A drone's camera gimbal hangs from a shallow tray that holds its circuit board. This part closes the tray from above against dust and fingers.

From the middle of the tray's rim:
- The rim is about 45.8 x 39.8 mm outside, with 3 mm corners.
- The board's top lies 3.4 mm below the rim. It has a hole 17.5 mm to each side, over a post in the tray.
- Thread-forming screws of 2.2 mm, 6.5 mm long, with heads 4.2 mm across and 1.8 mm high, go into those posts. The posts end 8.8 mm below the rim.
- The tray hangs on soft dampers from a plate 3.8 mm above the rim, and moves.
- The leads come down through a 7 mm hole in that plate, 15 mm behind the middle.

Nothing else fastens the board. 10,000 a year, and the fewer screws the better.

Two screws can hold both lid and board if the lid reaches down to the board. So under a plain 1.2 mm plate, cut to the rim's outline, stand two round towers, 3.4 mm high, that press the board onto its posts.

The towers are hollow. Each screw's head sits on a 1.1 mm floor at the bottom, so the short 6.5 mm screw reaches the post's full depth. The head also ends well below the lid's top, and the plate above, 2.6 mm away, can't strike it. The bore is 4.9 mm for the 4.2 mm head, and the tower 7.1 mm across, which leaves 1.1 mm of wall, close to the plate's own.

A 6 mm hole lets the leads through beneath the one in the plate.

PC-ABS moulds this flat and tough. The towers and their bores lie along the mould's pull.

CAD program (build123d, mm):

```python
"""Gimbal lid. The middle of the tray's rim is at (0, 0, -10.7); +y is ahead, +z up."""

import math
from build123d import *

DRAFT = 0.8  # degrees, on bosses and walls
RIB_DRAFT = 0.5
WALL = 1.2  # covers
SMALL_HEAD = 4.2
SMALL_CLEAR = 2.5
HEAD_ROOM = 0.7  # a counterbore over its screw's head
TOWER_WALL = 1.1
SHOE_Z = -6.9
SHOE_T = 1.4
DAMPER_L = 11.2
BASE_Z = SHOE_Z - DAMPER_L - SHOE_T
BASE, BASE_H, BASE_SCREW_X, LID_SEAT_T = (46, 40), 8.8, 17.5, 1.1
GIMBAL_BOARD, GIMBAL_BOARD_Z, GIMBAL_WAY_D = (42, 36, 1), BASE_Z + 4.4, 5
DOCK_LEAD_AT = (0, -15)


def lean(height, draft=DRAFT):
    return abs(height) * math.tan(math.radians(draft))


def both_sides(*places):
    return [(side * x, y) for x, y in places for side in (1, -1)]


def outline(*corners):
    """A sketch through corners (x, y) or (x, y, radius)."""
    area = sum(a[0] * b[1] - b[0] * a[1] for a, b in zip(corners, corners[1:] + corners[:1]))
    with BuildSketch() as flat:
        Polygon(*[corner[:2] for corner in corners[::1 if area > 0 else -1]], align=None)
        for x, y, *radius in corners:
            if radius:
                fillet(flat.vertices().sort_by_distance((x, y, 0))[0], radius[0])
    return flat.sketch


def panel(x0, x1, y0, y1, radius=0):
    return outline(*[(x, y, radius) if radius else (x, y) for x, y in ((x0, y0), (x1, y0), (x1, y1), (x0, y1))])


def centred(length, width, radius=0):
    return panel(-length / 2, length / 2, -width / 2, width / 2, radius)


def turned(*corners):
    """A solid of revolution about Z through corners (r, z) or (r, z, radius)."""
    with BuildPart() as solid:
        with BuildSketch(Plane.XZ):
            add(outline(*corners))
        revolve(axis=Axis.Z)
    return solid.part


def peg(d, root, tip, draft=DRAFT):
    """A boss or core pin along Z that is d across at its tip and grows toward its root."""
    return turned((0, root), (d / 2 + lean(tip - root, draft), root), (d / 2, tip), (0, tip))


def prism(flat, root, tip, draft=0):
    """The sketch at height root, drawn in by the draft on its way to height tip."""
    with BuildPart() as solid:
        extrude(flat, amount=abs(tip - root), taper=draft)
        if tip < root:
            mirror(about=Plane.XY, mode=Mode.REPLACE)
    return solid.part.moved(Pos(0, 0, root))


def tower(head, root, tip):
    """A hollow tower that brings a screw's head close under the piece that it holds."""
    return peg(head + HEAD_ROOM + 2 * TOWER_WALL, root, tip, RIB_DRAFT)


BASE_SCREWS = both_sides((BASE_SCREW_X, 0))
LID_Z, GIMBAL_BOARD_TOP = BASE_Z + BASE_H, GIMBAL_BOARD_Z + GIMBAL_BOARD[2]


def base_plan(inset=0):
    return centred(BASE[0] - 2 * inset, BASE[1] - 2 * inset, 3 - inset)


def lid_bores():
    seat = GIMBAL_BOARD_TOP + LID_SEAT_T
    with BuildPart() as bores:
        with Locations(*BASE_SCREWS):
            add(peg(SMALL_HEAD + HEAD_ROOM, LID_Z + WALL, seat, 0))
    return bores.part


with BuildPart() as lid:
    add(prism(base_plan(lean(BASE_H, RIB_DRAFT)), LID_Z, LID_Z + WALL))
    with Locations(*BASE_SCREWS):
        add(tower(SMALL_HEAD, LID_Z, GIMBAL_BOARD_TOP))
    add(lid_bores(), mode=Mode.SUBTRACT)
    with Locations(*BASE_SCREWS):
        Hole(SMALL_CLEAR / 2)
    with Locations(DOCK_LEAD_AT):
        Hole(GIMBAL_WAY_D / 2 + 0.5)

result = lid.part
```
